Each undriven wheel of a small classroom robot turns with a short axle in a plastic bearing block. The bearing has a 3.2 mm bore, 22.5 mm long, with a 0.3 mm chamfer at its inner end. Counting outward from the bearing's inner face, the wheel's boss starts at 22.8 mm and the wheel's outer face is at 31.6 mm. Its bore is made for a 3 mm shaft, 2.5 mm over a flat, that ends 0.5 mm inside that face. The axle must not pull out through the bearing; on the inner side a fixed stop stands about 1.7 mm from the bearing's face and takes the push when a child presses the wheel on. A hand on the robot loads the wheel with 7 N at 24.9 mm. It is handled by children and must not rust; 40,000 a year.

The wheel's bore fixes the shank: 3 mm round with a flat to 2.5 mm, starting where the boss begins. The load acts about 2 mm beyond that point, so the flatted section sees 7 x 2.1 = 15 N mm, roughly 7 MPa. Strength decides nothing here; cost and retention do.

A 5 mm head, 1.2 mm thick, can't pass the 3.2 mm bore, so the axle is captive once the wheel is on. It leaves 0.2 mm to the bearing and about 0.3 mm to the stop behind. No clip or groove is needed.

Turning would cut most of a 5 mm bar into chips. At 40,000 a year I head the part from soft C10C wire in two blows, then mill the flat in a collet. The corner under the head gets a small 0.2 mm cone, and the tip a 0.3 mm chamfer to find the wheel's bore. Tumbling removes the burrs, and nickel plating keeps off rust.

The model, in FreeCAD:

```python
"""Stub axle. z points outward to the wheel, and z = 0 lies 0.2 mm inward of the bearing's inner face. Its end is the 3 mm D shaft that the wheel's bore is made for."""

import FreeCAD as App
import Part
from FreeCAD import Vector

SHAFT_D, SHAFT_FLAT, SHAFT_L, SHAFT_ROUND = 3, 2.5, 9.3, 1
GEARBOX_X = 34.8  # from the middle between the two wheels; the flat starts SHAFT_ROUND further out
PLAY = 0.1
BRACKET_X = 20
BRACKET_W = 11.4
SHAFT_X = GEARBOX_X + SHAFT_L  # tip
BLOCK_COLLAR = 1.2
BLOCK_END = BRACKET_W / 2 + PLAY + BLOCK_COLLAR  # from the middle of the bracket that holds the bearing to the bearing's inner face
STUB_HEAD_D, STUB_HEAD_H, STUB_PLAY = 5, 1.2, 0.2
STUB_X = BRACKET_X - BLOCK_END - STUB_PLAY


def stub_profile():
    """Corners (radius, z) of the headed stub axle; the underside of its head lies on z = 0."""
    tip, r = SHAFT_X - STUB_X, SHAFT_D / 2
    return [(0, -STUB_HEAD_H), (STUB_HEAD_D / 2 - 0.3, -STUB_HEAD_H), (STUB_HEAD_D / 2, 0.3 - STUB_HEAD_H), (STUB_HEAD_D / 2, -0.2), (STUB_HEAD_D / 2 - 0.2, 0),
            (r + 0.2, 0), (r, 0.2), (r, tip - 0.3), (r - 0.3, tip), (0, tip)]


points = [Vector(x, 0, z) for x, z in stub_profile()]
profile = Part.Face(Part.makePolygon(points + points[:1]))
axle = profile.revolve(Vector(0, 0, 0), Vector(0, 0, 1), 360)
flat = Part.makeBox(SHAFT_D, SHAFT_D, SHAFT_L,
                    Vector(-SHAFT_D / 2, SHAFT_FLAT - SHAFT_D / 2, GEARBOX_X + SHAFT_ROUND - STUB_X))
axle = axle.cut(flat)

result = axle
Part.show(result)
```
